This slide feeds and throws the discs, 33 x 2.4 mm and 1.8 g, of a toy robot. On a track at z 0, with y forward from the head's middle, a stack of discs stands in a 33.8 mm well centred on y 2 whose foot hangs 2.2 mm above the track, but 3.1 mm ahead of y 2, where one disc at a time leaves; a 3.4 mm pin at (19, -1) drives the slide 9.9 mm back, itself straying up to 1 mm sideways, then forward with up to 3.3 N, and a channel at x 9, 3.3 mm wide and 1.8 mm deep, from y -19.6 to a round end at 18.5, can guide and stop it. Drawn, it must let one disc fall; at rest it must carry the rest and keep a disc from sliding out of the mouth, clear of 4.6 mm bosses at (21.2, 8) and (-21.2, -9.7) and 3.8 mm posts at (±16.8, -18.1); 200,000 a year.

A flat plate, 2 mm thick, slides under the well's foot with 0.2 mm to spare and pushes a 2.4 mm disc squarely on its edge.

Its pocket has a radius of 17.4 mm and is 1 mm longer than round. Drawn, it clears the well by 0.5 mm at the sides and 1.5 mm at the back, so the disc drops after 8.4 mm of the stroke.

Two jaws, 1 mm thick, close to 32.1 mm in front of the 33 mm disc. They must spring open at each shot, which is why the piece is moulded in acetal.

The pin pushes 10 mm beside the runner. At a friction of 0.3 a guide shorter than 2 x 0.3 x 10 = 6 mm would jam; the runner is 28 mm long. A cross slot, 3.6 mm wide, lets the pin move sideways.

The rear corners are rounded 13 mm. Drawn, they pass the posts by about 0.7 mm; square corners would hit them.

The part in OpenSCAD (millimetres):

```openscad
// Striker. A plate with a pocket for one disc, two springy jaws, a fork for the lever's pin and a runner. At rest it carries the stack.

$fn = 192;
eps = 0.01;

MAGAZINE_Y = 2;
SLIDE_PLAY = 0.2;
PIVOT = [-20.5, -2];
SWING = 14.5;
DRIVE_AT = [19, -1];
DRIVE_D = 3.4;
STRIKER_T = 2;
STRIKER_BACK = -10.5;
STRIKER_CORNER = 13;
FORK_X = 20.2;
FORK_BACK = -5;
FORK_CORNER = 0.8;
POCKET_R = 17.4;  // drawn, the pocket clears the magazine's bore by 0.5 mm, and by 1.5 mm at the back
OVER_TRAVEL = 1;
JAW_T = 1;
JAW_ROOT = 6.8;
JAW_GAP = 32.1;
RUNNER_X = 9;
RUNNER_W = 3;
RUNNER_H = 1.6;
RUNNER_Y = [-9.5, 18.5];

// Where a point of the lever lies when it is drawn.
function swung(p, angle = SWING) =
    let (at = p - PIVOT)
    PIVOT + [at.x * cos(angle) + at.y * sin(angle), at.y * cos(angle) - at.x * sin(angle)];

STROKE = DRIVE_AT.y - swung(DRIVE_AT).y;  // of the striker
POCKET_Y = MAGAZINE_Y + STROKE;
JAW_TIP = [
    (JAW_GAP + JAW_T) / 2,
    POCKET_Y + sqrt(pow(POCKET_R + JAW_T / 2, 2) - pow((JAW_GAP + JAW_T) / 2, 2))
];
FAR = 60;

half = POCKET_R + JAW_T;
root = POCKET_Y - JAW_ROOT;

module rounded_square(size, r) {
    offset(r = r) offset(delta = -r) square(size);
}

// A slot along x, centred, by the distance between the centres of its ends.
module slot(separation, d) {
    hull()
        for (side = [-1, 1])
            translate([side * separation / 2, 0]) circle(d = d);
}

module body() {
    // Only the back corners are round.
    intersection() {
        translate([-half, STRIKER_BACK]) square([2 * half, root - STRIKER_BACK]);
        translate([-half, STRIKER_BACK]) rounded_square([2 * half, FAR], STRIKER_CORNER);
    }
    translate([FORK_X / 2, FORK_BACK])
        rounded_square([FORK_X / 2, root - FORK_BACK], FORK_CORNER);
    translate([0, POCKET_Y - OVER_TRAVEL / 2])
        rotate(90) slot(OVER_TRAVEL, 2 * half);
}

module plan() {
    difference() {
        union() {
            difference() {
                body();
                translate([0, POCKET_Y - OVER_TRAVEL / 2])
                    rotate(90) slot(OVER_TRAVEL, 2 * POCKET_R);
                // The mouth between the jaws.
                polygon([
                    [0, POCKET_Y],
                    [2 * JAW_TIP.x, 2 * JAW_TIP.y - POCKET_Y],
                    [0, FAR],
                    [-2 * JAW_TIP.x, 2 * JAW_TIP.y - POCKET_Y]
                ]);
            }
            for (side = [-1, 1])
                translate([side * JAW_TIP.x, JAW_TIP.y]) circle(d = JAW_T);
        }
        translate([swung(DRIVE_AT).x + DRIVE_D - SLIDE_PLAY, DRIVE_AT.y])
            slot(2 * DRIVE_D, DRIVE_D + SLIDE_PLAY);
    }
}

module runner() {
    translate([RUNNER_X, (RUNNER_Y[0] + RUNNER_Y[1]) / 2])
        rotate(90) slot(RUNNER_Y[1] - RUNNER_Y[0] - RUNNER_W, RUNNER_W);
}

union() {
    linear_extrude(STRIKER_T) plan();
    // Ahead of the plate the runner lies below the track, clear of the disc.
    translate([0, 0, -RUNNER_H])
        linear_extrude(RUNNER_H - SLIDE_PLAY) runner();
    translate([0, 0, -SLIDE_PLAY - eps])
        linear_extrude(SLIDE_PLAY + 2 * eps)
            intersection() {
                runner();
                plan();
            }
}
```
